The tugger's small ABS roof cover needs holding down from inside, with nothing visible on top. Two identical supports do it, so 400 a year.

Each stands on a 4 mm steel plate, over a 5.5 mm hole through which an M5 × 12 screw comes up from below. Directly above that hole's centre the cover's underside is 112 mm over the plate's top. The underside is flat and falls toward the rear at 5.5°. The supports stay with the cover when it is lifted off for service, which may happen many times. They carry only the cover, under 1 kg, in dry indoor air.

With no screw allowed through the top, the post is glued to the cover and screwed from below. ABS rod bonds well to an ABS cover, and 30 mm diameter gives 707 mm² of glue area and a steady foot.

It is sawn to length: one end square, the other at the roof's 5.5°. On the axis it is 111.9 mm long, which leaves 0.15 mm for the glue.

A thread cut in ABS would wear out with repeated service. The foot therefore has a 6 mm hole, 10 mm deep, for an M5 insert 8 mm long. The M5 × 12 screw passes the 4 mm plate and fills the insert's full length.

The model, in build123d:

```python
"""Roof post."""

from build123d import *

wall = 3
bond = 0.15
tower_back_x = -396
roof_seam_x = -603
plinth_top = (1529, 1509)
plate_t = 20
shelf_t = 8
bridge_z = 306
bridge_top = bridge_z + plate_t
post_z = (bridge_top + shelf_t, 1400)
top_t = 4
roof_posts = (-500, 60)
cover_post_d = 30
UP = (Align.CENTER, Align.CENTER, Align.MIN)
SIDE = Plane.XZ


def half_section(profile):
    """The face that a turned piece is revolved from."""
    with BuildSketch(mode=Mode.PRIVATE) as sketch:
        Polygon(*[(c[0] / 2, c[1]) for c in profile], align=None)
        for c in profile:
            if len(c) > 2:
                chamfer(sketch.vertices().sort_by_distance((c[0] / 2, c[1], 0))[0], c[2])
    return SIDE * sketch.face()


def drilled(d, depth):
    """A blind hole down from z = 0, with the drill's point."""
    return Solid.revolve(half_section([(0, 0), (d, 0), (d, -depth), (0, -depth - 0.3 * d)]), 360, Axis.Z)


roof_length, roof_fall = tower_back_x - roof_seam_x, plinth_top[0] - plinth_top[1]
plinth_plane = Plane((roof_seam_x, 0, plinth_top[0]), (roof_length, 0, -roof_fall), (roof_fall, 0, roof_length))


def post_height(underside, at, foot_z):
    """Of a post up to the sloping underside of a cover, to which it is bonded."""
    return (underside.offset(-bond).origin - Vector(*at, foot_z)).dot(underside.z_dir) / underside.z_dir.Z


roof_post_h = post_height(plinth_plane.offset(-wall), roof_posts, post_z[1] + top_t)
height = roof_post_h
cover = plinth_plane
insert = True

with BuildPart() as post:
    Cylinder(cover_post_d / 2, height + 5, align=UP)
    split(bisect_by=Plane((0, 0, height), z_dir=cover.z_dir), keep=Keep.BOTTOM)
    if insert:
        add(drilled(6, 10).rotate(Axis.X, 180), mode=Mode.SUBTRACT)

result = post.part
```
